- Fixes the inner end of a guard's spoke to a motor mount. The guard must come off with a hex key and go back in the same place.
- Datum: the mount's flat face, z outward along the spoke.
- Mount: a threaded hole M8 x 1 in aluminium, 10 mm deep, opening into a hollow. The flat round it is 14.6 mm wide and 42 mm high.
- Spoke: tube 9.525 x 0.7 mm. Its end stands at z 4, and a 3.2 mm hole crosses it at z 15. It is bonded into the guard only once it is screwed to its socket.
- Each guard has three spokes, one straight out and one to each side. It is sprung off their sockets by hand, with under 20 N.
- Load: 40 N along the spoke, either way, when something pushes the guard. In flight the guard also rocks it sideways.
- Outdoors, wet with spray.
- Quantity: 180 a year.

A push on the guard presses the tube against the socket's floor. A pull goes through one M3 cross screw, at 40 / (2 x 3 x 0.7) = 9.5 MPa on the tube's wall. Undoing that screw frees the spoke, which is drawn 18 mm out of its socket as the guard is sprung off, and the socket stays in the mount.

The bore is 9.6 mm, a close sliding fit, and 18 mm deep, nearly twice the tube's diameter, so that rocking doesn't work the spoke loose. The cross hole is clear on one side and tapped on the other, which saves a nut. The socket stops at a chance angle when its collar seats, so the spoke is turned until the holes meet, screwed, and only then bonded into the guard. A spare guard needs its spokes bonded in place in the same way.

The stud fills the 10 mm hole. A collar 20 mm across seats on the mount's face and takes rocking on a wider base than the 8 mm thread: 20 mm up and down, and 14.6 mm sideways, where it overhangs the flat by 2.7 mm at each edge. A relief behind the thread lets the collar seat fully.

The collar takes rocking only when the stud is pulled tight, and a socket that is round all over gives a spanner no hold. So it has two milled flats, 14 mm across, parallel to the cross hole and from z 5 right out to the mouth, so that the jaws of an ordinary spanner go on. They leave 2.2 mm of wall round the bore, 1.7 mm at its lead-in, and stay clear of the cross hole.

All the rest is round, so it is turned from 6061 bar. Only the flats and the cross hole need a jig, and one serves for both.

The model, in CadQuery:

```python
"""Spoke socket. M8 x 1 stud below z = 0; the cross screw comes from +x and is tapped into the far wall."""

import cadquery as cq

LEAD = 0.5  # lead-in chamfer
CLEAR = {3: 3.4, 4: 4.5, 6: 6.6}
SOCKET_D, SOCKET_L, SOCKET_BORE, SOCKET_FLOOR, SOCKET_SCREW = 16, 22, 9.6, 4, 15
SOCKET_COLLAR = (20, 2)
SOCKET_FLATS = (14, 5)  # for a spanner: width across them, and the height where they start
STUD_D = 8
STUD_L = 10
STUD_NECK = 6.6
STUD_RELIEF = 2

collar, rim = SOCKET_COLLAR[0] / 2, SOCKET_COLLAR[1]
socket = (
    cq.Workplane("XZ")
    .polyline([
        (0, -STUD_L),
        (STUD_NECK / 2, -STUD_L),
        (STUD_D / 2, (STUD_D - STUD_NECK) / 2 - STUD_L),
        (STUD_D / 2, -STUD_RELIEF),
        (STUD_NECK / 2, -STUD_RELIEF),
        (STUD_NECK / 2, 0),
        (collar, 0),
        (collar, rim),
        (SOCKET_D / 2, rim + collar - SOCKET_D / 2),
        (SOCKET_D / 2, SOCKET_L - LEAD),
        (SOCKET_D / 2 - LEAD, SOCKET_L),
        (0, SOCKET_L),
    ])
    .close()
    .revolve(360, (0, 0), (0, 1))
)
socket = socket.faces(">Z").workplane(origin=(0, 0, SOCKET_L)).hole(SOCKET_BORE, SOCKET_L - SOCKET_FLOOR)
socket = socket.faces(">Z").edges(cq.selectors.RadiusNthSelector(0)).chamfer(LEAD)

cross = cq.Workplane("YZ", origin=(0, 0, SOCKET_SCREW))
socket = socket.cut(cross.circle(CLEAR[3] / 2).extrude(SOCKET_D))
socket = socket.cut(cross.circle(3 / 2).extrude(-SOCKET_D))

# Spanner flats, parallel to the cross hole and open at the mouth
flats = (
    cq.Workplane("XY", origin=(0, 0, SOCKET_FLATS[1]))
    .pushPoints([(0, s * (SOCKET_FLATS[0] + SOCKET_D) / 2) for s in (1, -1)])
    .rect(SOCKET_D, SOCKET_D)
    .extrude(SOCKET_L)
)
result = socket.cut(flats)
```
